- It holds a robot's upper body down on its column, and guides it as it is lowered on.
- Datum: the line through two M8 threads, 32 mm apart, in an upright steel lug 76 wide, 28 high and 8 thick. The part lies flat against the lug's rear face.
- The upper body's floor is a 6 mm steel plate with its underside 34 mm above the datum. The part hangs from it by a weld, which must lie on top, because the floor rests on the plate below it.
- Directly under that floor is a fixed 4 mm plate, which the part passes through. It must set the body sideways within 0.5 mm.
- About 17 mm are free behind the lug, and 50 mm below the datum.
- The loaded tray makes the body tip forward, which pulls the part up with as much as 400 N.
- One for each robot, 300 a year.

A flat tongue does the guiding and the holding in one piece. It is laser cut from 8 mm S235, which welds to the floor plate.

Below the floor it is 70 mm wide, and runs in a slot of 70.4 mm in the fixed plate: that is the sideways location. Both parts are powder coated, and 0.06 to 0.1 mm on each of the four edges would take 0.24 to 0.4 mm of the 0.4 mm play, so the tongue could jam. It is therefore masked below the floor before it is coated. Only the slot's two edges then carry a coat, and 0.2 to 0.28 mm of play remains. Bare steel will do there, inside an indoor robot. The tongue reaches 20 mm below the screws, with 8 mm chamfers on the lower corners, so it finds the slot before the body has come down.

At the top it narrows to a 60 mm tab. The two 5 mm shoulders stop against the underside of the floor. The tab is 13 mm high, so 7 mm stand above the 6 mm plate for a weld from above.

Two 9 mm holes take the M8 screws from behind. They leave (70 − 18) × 8 = 416 mm² of steel, so 400 N is less than 1 MPa.

The model, in FreeCAD:

```python
"""Waist tongue. Its y is upward from the screws; its tab stands through the torso plate, and is welded from above. Below that plate it is masked from the powder coat."""

import FreeCAD as App
import Part
from FreeCAD import Vector

WAIST_Z = 860
CLEAR = {2.5: 2.7, 3: 3.4, 4: 4.5, 5: 5.5, 6: 6.6, 8: 9}  # clearance holes
TORSO_PLATE_T = 6
WAIST_SCREW_Z = 826
WAIST_SCREW_XS = (16, -16)
TONGUE_W = 70
TONGUE_T = 8
TONGUE_TAB = 60
TONGUE_PROUD = 7
TONGUE_TIP = 20
TONGUE_LEAD = 8
LUG_TAPS = {8: [(x, 0) for x in WAIST_SCREW_XS]}


def holes(shape, table):
    """Cuts round holes through the tongue; table: diameter, places."""
    for d, places in table.items():
        for x, y in places:
            shape = shape.cut(Part.makeCylinder(d / 2, TONGUE_T, Vector(x, y, 0)))
    return shape


shoulder = WAIST_Z - WAIST_SCREW_Z
top = shoulder + TORSO_PLATE_T + TONGUE_PROUD
right = [
    (TONGUE_W / 2 - TONGUE_LEAD, -TONGUE_TIP),
    (TONGUE_W / 2, -TONGUE_TIP + TONGUE_LEAD),
    (TONGUE_W / 2, shoulder),
    (TONGUE_TAB / 2, shoulder),
    (TONGUE_TAB / 2, top),
]
left = [(-x, y) for x, y in reversed(right)]
points = [Vector(x, y, 0) for x, y in right + left]
outline = Part.Face(Part.makePolygon(points + points[:1]))
tongue = outline.extrude(Vector(0, 0, TONGUE_T))
tongue = holes(tongue, {CLEAR[8]: LUG_TAPS[8]})

result = tongue
Part.show(result)
```
